Mounting plate for the air valves of a robot-carried dosing head. It stands upright against the right side of the drive's housing. Datum: the plate's lower edge, z = 0, and the drive's axis, y = 0, with y towards the back.

The housing is flat there, 90 mm deep (y = ±45), and has M5 threads, 11 mm deep, at y = ±28, z = 64.5 and 144.5. The lower two are in one housing piece and the upper two in another, bolted above it.

Two air manifolds stand on the plate's outer face, from z = 53.5 to 103.5 and from 118.5 to 168.5. Each is held by two M4 screws at y = −10.5, 6 mm from its ends; the screws reach 9.5 mm into the plate. Their valves' coils extend back to y = 52.

Manifolds, valves and fittings weigh under 1 kg; allow for 5 g of shaking, about 50 N. The M5 heads must lie under the manifolds' face. A clip needs a 12 mm hole at y = −12, 11 mm below the plate's top edge. Light weight matters. 300 a year.

Thread depth sets the thickness. The M4 screws reach in 9.5 mm, so the plate is 12 mm thick, milled from 6061 and anodised. The load, 50 N on four M5 screws, would allow much less.

The rest of the thickness is therefore taken out where nothing screws in. Four pockets, 9 mm deep, open towards the housing and leave a 3 mm skin. Full-depth ribs remain at the four M4 threads and round the M5 holes. From outside, the face stays flat.

M5 heads sink 5.5 mm, so the manifolds can stand over them. The holes are 5.5 mm, which gives enough play to span two housing pieces without forcing them.

The plate runs from y = −42 to 55, so it backs the valves' coils over their whole length. It is 196 mm high and has a 12 mm hole near its top edge.

CAD program (CadQuery, mm):

```python
"""Valve plate, drawn lying on the face that meets the housing.

x is the brief's y, y is its z, and z points away from the housing. BARREL_Z, PLATE_SCREW_Z, VALVE_PLATE_Z and MANIFOLD_Z are
levels above the tip of the dosing head's nozzle; the plate's lower edge lies at VALVE_PLATE_Z.
"""

import cadquery as cq

RIGHT = (1, 0, 0)
DOWN = (0, 0, -1)
EDGE, CORNER = 0.5, 1  # chamfers of edges, and of a block's upright corners
CLEARANCE = 5.5  # M5
CAP_HEAD = 8.5  # ISO 4762, M5

UNDERSIDE = cq.Plane((0, 0, 0), RIGHT, DOWN)

BARREL_Z = 483
FRAME_BACK = 55
PLATE_SCREW_Y, PLATE_SCREW_Z = (-28, 28), (548, 628)  # of the valve plate
VALVE_PLATE_T, VALVE_PLATE_Y, VALVE_PLATE_H = 12, (-42, FRAME_BACK), 196
VALVE_PLATE_Z = BARREL_Z + 0.5
# Pockets (x, y, width, height) that save weight
VALVE_PLATE_POCKETS = [(6.5, -28.5, 85, 47), (23, -104.5, 52, 63), (-27, -104.5, 18, 63), (24, -172, 50, 38)]
POCKET_RADIUS, POCKET_DEPTH = 8.5, 9
MANIFOLD_Z = (537, 602)
MANIFOLD_H = 50
MANIFOLD_SCREWS = [(-10.5, 6), (-10.5, MANIFOLD_H - 6)]

screws = [(y, z - VALVE_PLATE_Z) for z in PLATE_SCREW_Z for y in PLATE_SCREW_Y]
manifolds = [(y, z0 + z - VALVE_PLATE_Z) for z0 in MANIFOLD_Z for y, z in MANIFOLD_SCREWS]
clip = [(-12, VALVE_PLATE_H - 11)]

plate = (
    cq.Workplane("XY")
    .box(VALVE_PLATE_Y[1] - VALVE_PLATE_Y[0], VALVE_PLATE_H, VALVE_PLATE_T, centered=False)
    .translate((VALVE_PLATE_Y[0], 0, 0))
    .edges("|Z").chamfer(CORNER)
    .faces("|Z").edges().chamfer(EDGE)
)

for x, y, width, height in VALVE_PLATE_POCKETS:
    pocket = (
        cq.Workplane(UNDERSIDE)
        .moveTo(x, y)
        .rect(width, height)
        .extrude(-POCKET_DEPTH)
        .edges("|Z").fillet(POCKET_RADIUS)
    )
    plate = plate.cut(pocket)

plate = (
    plate.faces(">Z").workplane(origin=(0, 0, VALVE_PLATE_T))
    .pushPoints(screws).cboreHole(CLEARANCE, CAP_HEAD + 1, 5.5)
    .faces(">Z").workplane(origin=(0, 0, VALVE_PLATE_T))
    .pushPoints(manifolds).hole(4)  # M4, tapped through
    .faces(">Z").workplane(origin=(0, 0, VALVE_PLATE_T))
    .pushPoints(clip).hole(12)
)

result = plate
```
